- Contact face on the back of a robot, which a dock's sprung contact presses on and slides over. One is plus, one minus; 100 a year.
- Current: 25 A for hours at a time.
- The contact may land up to 12 mm off the middle in any direction.
- Behind the pad is an insulating block, 76 wide x 44 high. Its own screw heads, 9 mm across, sit 29 mm either side of the middle. A pocket in its face, 4 mm deep, takes the pad with 0.2 mm to spare all round.
- At the middle, a copper sleeve of 10 mm diameter ends 4 mm below the block's face. It takes the current away, and an M5 screw through it must clamp the pad.
- Indoor air, many dockings a day.

Copper carries 25 A with hardly any heat, and nickel plating keeps the face from tarnishing where the contact rubs.

The pad is a flat piece of 40 x 34 with 6 mm corners. A contact that lands 12 mm off still has 5 mm of metal beyond its middle in height and 8 in width. Sideways, 4.5 mm remains to the block's screw heads.

It is 4.76 mm thick. Seated on the sleeve 4 mm down, it stands 0.76 mm proud of the block, so the contact meets copper and not plastic. The thickness also takes a full M5 countersink, 2.85 deep, with 1.9 mm of copper left under it. The screw head lies flush, and the contact slides across without catching. But the head takes up the middle 11.2 mm, and a small contact that lands there stands on the screw alone. So the screw must be nickel-plated too: zinc would rub off, and the steel under it would tarnish. The screw pulls the pad straight onto the sleeve, metal on metal.

The part in build123d (millimetres):

```python
"""Charge pad."""

from build123d import *

T_PLATE = 4.76
CLEAR = {3: 3.4, 4: 4.5, 5: 5.5, 6: 6.6, 8: 9.0}
SINK = {3: 6.72, 4: 8.96, 5: 11.2, 8: 17.92}  # ISO 10642 heads
CHARGE_PAD = (40, 34, 6)


def rect(u0, u1, v0, v1, r=0):
    """A rectangle between its edges, with round corners."""
    with BuildSketch() as outline:
        with Locations(((u0 + u1) / 2, (v0 + v1) / 2)):
            RectangleRounded(abs(u1 - u0), abs(v1 - v0), r) if r else Rectangle(abs(u1 - u0), abs(v1 - v0))
    return outline.sketch


def centred(w, h, r=0, at=(0, 0)):
    return rect(at[0] - w / 2, at[0] + w / 2, at[1] - h / 2, at[1] + h / 2, r)


def along(axis, sketch, start, end, mode=Mode.ADD):
    """Extrudes a sketch from start to end along x (drawn in y, z), y (drawn in x, z) or z (drawn in x, y)."""
    start, end = sorted((start, end))
    plane, way = {"x": (Plane.YZ.offset(start), (1, 0, 0)), "y": (Plane.XZ.offset(-start), (0, 1, 0)), "z": (Plane.XY.offset(start), (0, 0, 1))}[axis]
    extrude(plane * sketch, amount=end - start, dir=way, mode=mode)


def countersinks(places, d):
    with Locations(*places):
        CounterSinkHole(CLEAR[d] / 2, SINK[d] / 2, counter_sink_angle=90)


with BuildPart() as pad:
    along("z", centred(*CHARGE_PAD), 0, T_PLATE)
    countersinks([(0, 0, T_PLATE)], 5)

result = pad.part
```
